At the motor end of a ball screw slide, this block holds the screw's thrust bearings, and it must be shifted slightly at assembly until they line up with the nut. The base's end is 76.2 x 46.5 mm, with the screw axis 32.5 above its underside, M4 threads at ±31.5 across, 5.5 and 41 up, and 3 mm pins standing out 5 mm at ±24, 4.5 up. The bearing pair is 22 across and 14 long and starts 2.4 mm out from the base's end; a retainer screws on over it with M2.5 on a 19.4 square. Two motor arms attach at ±23.57 from the axis, with M4 at ±4.5 and 3 mm pins at ±10.5 in height. Rubber stops, 8 x 15, sit on the inner face at ±27.5, 28 up. A 24 mm nut comes within 0.1 mm of that face. Cover clamps need M3 at ±18 on top, 10.5 mm out from the base's end. Thrust peaks at 1.9 kN; 300 a year.

The bearing seat must be square and true to its shoulder, so I mill the block from 6061-T6 and cut both in one set-up from the outer face. The block is 15 mm thick. The seat is 22.01 mm, a sliding fit, and 12.6 deep, so the pair stands 1.4 mm proud and the retainer can press on it.

The shoulder's bore is 19.4, which leaves 1.3 mm of land under the outer ring: 1,900 / 85 mm² = 22 MPa. A 25 mm recess, 0.5 deep, gives the nut room and still leaves a shoulder 1.9 mm thick.

The pin holes toward the base are 3.4 mm, so the block can shift 0.2 mm each way before its four counterbored screws are tightened. The arms' pins are pressed in, because the arms need no setting. Recesses 1.5 deep locate the rubber stops. The outline stops 0.4 mm above the base's underside, so that the block never touches the frame.

CAD program (build123d, mm):

```python
"""Drive block."""

from math import dist
from build123d import *

FOUR_WAYS = [(1, 1), (1, -1), (-1, 1), (-1, -1)]
M2, M2_5, M3, M4, M5 = 2, 2.5, 3, 4, 5
PITCH = {M2: 0.4, M2_5: 0.45, M3: 0.5, M4: 0.7, M5: 0.8, 8: 1, 20: 1}
CLEARANCE = {M2: 2.2, M2_5: 2.9, M3: 3.4, M4: 4.5}
COUNTERBORE = {M2: 4.2, M3: 6, M4: 8}
MOUTH = 0.3  # lead-in of holes and bores
POINT = 0.18  # height of a 140 degree drill point, over its diameter
DOWEL_D = 3
DOWEL_DEPTH = 5.5
REAM_STOCK = 0.2
DOWEL_TIGHT = DOWEL_D - 0.02
BASE_W = 76.2
CORNER = 1
BASE_H = 46.5
SEAT_Z = 6.5
END_SCREWS = [(side * 31.5, z) for side in (1, -1) for z in (5.5, 41)]
END_DOWELS = [(side * 24, 4.5) for side in (1, -1)]  # carry each end block until it is set by the nut and screwed tight
END_DOWEL_HOLE = 3.4  # lets an end block float on its dowels, so that its bearing comes into line with the nut
GUIDE_H = 14
GUIDE_TOP = SEAT_Z + GUIDE_H
AXIS_Z = 32.5  # height of the screw
DRIVE_T = 15
END_BEVEL = 0.6
END_LIFT, END_CBORE = 0.4, 4.4  # each block stays above the base's underside
COVER_Y = 18
COVER_DRIVE = 10.5
COVER_THREAD = 6
FIXED_OD = 22
FIXED_SEAT = FIXED_OD + 0.01
SHOULDER_X, SHOULDER_BORE = -2.4, 19.4  # the pair stands against the shoulders of block and screw
RECESS_D, RECESS_DEPTH = 25, 0.5  # room for the nut while the pads are squeezed
RETAINER_SQUARE = 19.4
RETAINER_THREAD = 5.5
RETAINER_SCREWS = [(i * RETAINER_SQUARE / 2, j * RETAINER_SQUARE / 2) for i, j in FOUR_WAYS]
PAD_W = 8
PAD_H = 15
PAD_R = 3
PAD_Y = 27.5
PAD_SUNK = 1.5
PAD_PLAY = 0.3
PAD_Z = GUIDE_TOP + PAD_H / 2
NEMA_SQUARE = 47.14
ARM_SCREW_Z, ARM_DOWEL_Z, ARM_THREAD = 4.5, 10.5, 7.5  # heights above and below the screw's axis, and depth of full thread
ARM_Y = NEMA_SQUARE / 2


def outlined(corners):
    """A sketch through corners; a third number rounds its corner."""
    with BuildSketch() as sketch:
        Polygon(*[corner[:2] for corner in corners], align=None)
        for radius in sorted({corner[2] for corner in corners if corner[2:]}):
            fillet([v for v in sketch.vertices() if any(c[2:] == (radius,) and dist((v.X, v.Y), c[:2]) < 0.01 for c in corners)], radius)
    return sketch.sketch


def turned(profile):
    """The solid that a profile of (radius, z) gives about Z."""
    section = outlined(profile)
    with BuildPart() as part:
        with BuildSketch(Plane.XZ):
            add(section)
        revolve(axis=Axis.Z)
    return part.part


def finished_hole(d, depth, drill, drill_depth, mouth):
    """A hole into -Z, finished to d as far as depth, with its lead-in and the drill's point below."""
    return turned([(0, 0), (d / 2 + mouth, 0), (d / 2, -mouth), (d / 2, -depth), (drill / 2, -depth),
                   (drill / 2, -drill_depth), (0, -drill_depth - POINT * drill)])


def tapped_hole(d, depth, mouth=MOUTH):
    return finished_hole(d, depth, d - PITCH[d], depth + 3 * PITCH[d], mouth)


def dowel_hole(d):
    return finished_hole(d, DOWEL_DEPTH, DOWEL_D - REAM_STOCK, DOWEL_DEPTH + 1, MOUTH)


def drilled_through(d, length):
    """With a lead-in at each end."""
    r = d / 2
    return turned([(0, 0), (r + MOUTH, 0), (r, -MOUTH), (r, MOUTH - length), (r + MOUTH, -length), (0, -length)])


def counterbored(d, depth, through):
    outer, inner = COUNTERBORE[d] / 2, CLEARANCE[d] / 2
    return turned([(0, 0), (outer, 0), (outer, -depth), (inner, -depth), (inner, -through), (0, -through)])


def holes(tool, points, normal):
    """Takes the tool out of the part in hand at each point of a face that looks along normal."""
    with Locations(*[Plane(origin=point, z_dir=normal) for point in points]):
        add(tool, mode=Mode.SUBTRACT)


def end_blank(thickness):
    """A plate with the base's outline, from x = 0 to its bevelled outer face at x = thickness."""
    with BuildPart() as part:
        with BuildSketch(Plane.YZ) as outline:
            with Locations((0, (BASE_H + END_LIFT) / 2)):
                Rectangle(BASE_W, BASE_H - END_LIFT)
            chamfer(outline.vertices(), CORNER)
        extrude(amount=thickness)
        chamfer(part.faces().sort_by(Axis.X, reverse=thickness > 0)[0].edges(), END_BEVEL)
    return part.part


bore, shoulder, recess = FIXED_SEAT / 2, SHOULDER_BORE / 2, RECESS_D / 2
with BuildPart() as part:
    add(end_blank(-DRIVE_T))
    holes(turned([(0, 0), (recess, 0), (recess, -RECESS_DEPTH), (shoulder, -RECESS_DEPTH), (shoulder, SHOULDER_X), (bore, SHOULDER_X),
                  (bore, MOUTH - DRIVE_T), (bore + MOUTH, -DRIVE_T), (0, -DRIVE_T)]), [(0, 0, AXIS_Z)], (1, 0, 0))
    holes(tapped_hole(M2_5, RETAINER_THREAD), [(-DRIVE_T, y, AXIS_Z + z) for y, z in RETAINER_SCREWS], (-1, 0, 0))
    holes(counterbored(M4, END_CBORE, DRIVE_T), [(-DRIVE_T, y, z) for y, z in END_SCREWS], (-1, 0, 0))
    holes(drilled_through(END_DOWEL_HOLE, DRIVE_T), [(-DRIVE_T, y, z) for y, z in END_DOWELS], (-1, 0, 0))
    holes(tapped_hole(M4, ARM_THREAD), [(-DRIVE_T, i * ARM_Y, AXIS_Z + j * ARM_SCREW_Z) for i, j in FOUR_WAYS], (-1, 0, 0))
    holes(dowel_hole(DOWEL_TIGHT), [(-DRIVE_T, i * ARM_Y, AXIS_Z + j * ARM_DOWEL_Z) for i, j in FOUR_WAYS], (-1, 0, 0))
    holes(tapped_hole(M3, COVER_THREAD), [(-COVER_DRIVE, i * COVER_Y, BASE_H) for i in (1, -1)], (0, 0, 1))
    with BuildSketch(Plane.YZ):
        with Locations((PAD_Y, PAD_Z), (-PAD_Y, PAD_Z)):
            RectangleRounded(PAD_W + PAD_PLAY, PAD_H + PAD_PLAY, PAD_R + PAD_PLAY / 2)
    extrude(amount=-PAD_SUNK, mode=Mode.SUBTRACT)

result = part.part
```
